Inside the fork carriage of a 3,000 kg pallet truck, two of these stand behind an 8 mm steel channel, 685 mm wide and 699 high, with flanges that reach 67 mm back from its inner face. Each stands on the 10 mm inner web of a fork, which also rises 85 mm along its rear edge. Heights count from the channel's lower edge, depths from its inner face. A 22 mm pin, 27 deep and 585 up, joins a 20 mm thick link that pushes with 7 kN; a lug beyond the link shares that load. A 25 mm reamer for the cylinder's pin must pass across at 52 deep and 535 up. The carriage is bent by 8.4 kN m at 198 mm up. We build 240 of these a year.

The channel alone would see about 8,400,000 / 26,000 = 320 MPa, more than S235 stands. Two ribs over its whole height and depth bring that down to 150 MPa. So the rib is a plain strip of 67 x 699 mm, and not just a lug for the pin.

At 10 mm it is as thick as the fork web below it, and the two are welded in line, so force passes straight from one to the other. The pin's share of 3.5 kN gives only 3,500 / (22 x 10) = 16 MPa in its seat.

For the reamer there is a notch 30 mm high, open at the rear edge. It leaves 37 mm of depth, high up where the bending has nearly run out. The outline is laser cut. The link pin's seat is reamed after welding, in line with the lug's, and has a small lead-in.

The model, in FreeCAD:

```python
"""Carriage rib. x runs toward the channel, whose inner face is at x = 782; y is the height, and the channel's lower edge is at y = 85."""

import FreeCAD as App
import Part
from FreeCAD import Vector

FORK_TOP = 85
HEEL = 790
WEB_T = 10
DECK_T = 6
CARRIAGE_X, CARRIAGE_TOP, CARRIAGE_T = 715, 790, 8
CRANK_AT, LIFT_AT = (490, 140), (650, 100)  # crank pivots in the drive frame and in the fork heel
LINK_PIN_D = 22
LINK_AT = (595, 710)
REACH = (LIFT_AT[0] - CRANK_AT[0], LIFT_AT[1] - CRANK_AT[1])
LINK_END = (LINK_AT[0] + REACH[0], LINK_AT[1] + REACH[1])
RAM_HEAD = (730, 620)
RAM_WAY = (CARRIAGE_X - 20, RAM_HEAD[0] + 15, RAM_HEAD[1] - 15, RAM_HEAD[1] + 15)  # a notch for the reamer


def block(x0, x1, y0, y1, z0, z1):
    return Part.makeBox(x1 - x0, y1 - y0, z1 - z0, Vector(x0, y0, z0))


def sunk(d, mouth, top, at):
    """A through hole with a 90 degree countersink or lead-in at top."""
    sink = (mouth - d) / 2
    hole = Part.makeCylinder(d / 2, top, Vector(at[0], at[1], 0))
    lead_in = Part.makeCone(d / 2, mouth / 2, sink, Vector(at[0], at[1], top - sink))
    return hole.fuse(lead_in)


part = block(CARRIAGE_X, HEEL - CARRIAGE_T, FORK_TOP, CARRIAGE_TOP - DECK_T, 0, WEB_T)
part = part.cut(sunk(LINK_PIN_D, LINK_PIN_D + 1, WEB_T, LINK_END))

ram_way = block(*RAM_WAY, 0, WEB_T)
inner_corners = [
    e for e in ram_way.Edges
    if abs(e.CenterOfMass.x - RAM_WAY[1]) < 1e-6 and abs(e.CenterOfMass.z - WEB_T / 2) < 1e-6
]
part = part.cut(ram_way.makeFillet(14, inner_corners))

result = part.removeSplitter()
Part.show(result)
```
